- Leads soft-serve from a 62 mm cylinder to a valve, leaving as little behind as possible. Lifted out by hand for washing.
- Datum: z = 0 where the piston's flat face stops.
- Piston nose: a cone, Ø40.6 at z = 0 to Ø17.2 at −48.3.
- Cylinder liner: bore 62, outside 65.5, lower end at z = −8; sealed with an O-ring 56 × 3.5.
- Steel barrel: bore 66, floor at z = −13 with a 5 mm corner radius, then a 40 mm neck down to −34.
- Nozzle: bore Ø28 at −34, Ø18 from −55; the 18 mm valve begins at −71.
- 2.8 bar; the piston also homes against this part with 1,200 N.
- Food, 71 °C rinse. 120 a year.

Waste decides the inside. The funnel follows the piston's nose with a 0.2 mm gap, from 41 to 17.6 mm over 48.5 mm. After it an 8 mm outlet stays full, 22.5 mm long, which is 1.1 ml. The gap round the nose holds another 1.0 ml, so about 2 ml stays behind in all.

The outside fits the top of the neck and the whole nozzle with 0.2 mm of play on the radius, and tapers in between. In the nozzle that leaves a 1.5 mm wall, with steel close behind it.

The homing force goes into the barrel's floor through a flat ring, from about 41 to 55.5 mm. 1,200 N on 1,100 mm² is 1.1 N/mm², light for acetal. Beyond the flat a chamfer clears the barrel's corner radius.

The upper end plugs into the liner and carries the O-ring in a groove 4.7 mm wide with a 56.4 mm floor, which squeezes it by a fifth. The liner stands on the ledge below. Everything is round, so it is turned from acetal rod.

The part in OpenSCAD (millimetres):

```openscad
// Spout. Its z = -15 is the brief's z = 0, where the piston's flat face stops.

$fn = 96;

BARREL_D = 72;
BARREL_END = -31;
NECK_END = -49;
NOZZLE_END = -98;
BARREL_WALL = 3;
NECK_BORE = 40;
BORE_D = 62;
BORE_FLOOR = -15;
SEAL_FLOOR_D = 56.4;
SEAL_GROOVE_W = 4.7;
FUNNEL = [41, 17.6, 48.5];  // the funnel: top, bottom, depth
OUTLET_D = 8;
VALVE_T = 6;
STAR_T = 6;
BARREL_BORE = BARREL_D - 2 * BARREL_WALL;
BARREL_FLOOR = BARREL_END + BARREL_WALL;
VALVE_Z = NOZZLE_END + STAR_T;
NOZZLE_BORE = [28, 18, -70];  // its taper: top, bottom, z of the bottom
LINER_D = BARREL_BORE - 0.5;  // the liner has room to grow in the hot rinse
LINER_Z = -23;
PLUG_FIT_D = BORE_D - 0.3;
FUNNEL_END = BORE_FLOOR - FUNNEL[2];

SPOUT = [
    [OUTLET_D / 2, VALVE_Z + VALVE_T],
    [NOZZLE_BORE[1] / 2 - 0.2, VALVE_Z + VALVE_T],
    [NOZZLE_BORE[1] / 2 - 0.2, NOZZLE_BORE[2]],
    [NOZZLE_BORE[0] / 2 - 0.2, NECK_END],
    [NECK_BORE / 2 - 0.2, BARREL_FLOOR - 3],
    [NECK_BORE / 2 - 0.2, BARREL_FLOOR],
    [LINER_D / 2 - 5, BARREL_FLOOR],
    [LINER_D / 2, LINER_Z - 1],
    [LINER_D / 2, LINER_Z],
    [PLUG_FIT_D / 2, LINER_Z],
    [PLUG_FIT_D / 2, BORE_FLOOR],
    [FUNNEL[0] / 2, BORE_FLOOR],
    [FUNNEL[1] / 2, FUNNEL_END],
    [OUTLET_D / 2, FUNNEL_END]
];

// A plain ring's half section, from its diameters.
module band(inner, outer, z0, z1) {
    translate([inner / 2, z0])
        square([(outer - inner) / 2, z1 - z0]);
}

module spout() {
    rotate_extrude()
        difference() {
            polygon(SPOUT);
            band(SEAL_FLOOR_D, BORE_D, BORE_FLOOR - 1.5 - SEAL_GROOVE_W, BORE_FLOOR - 1.5);
        }
}

spout();
```
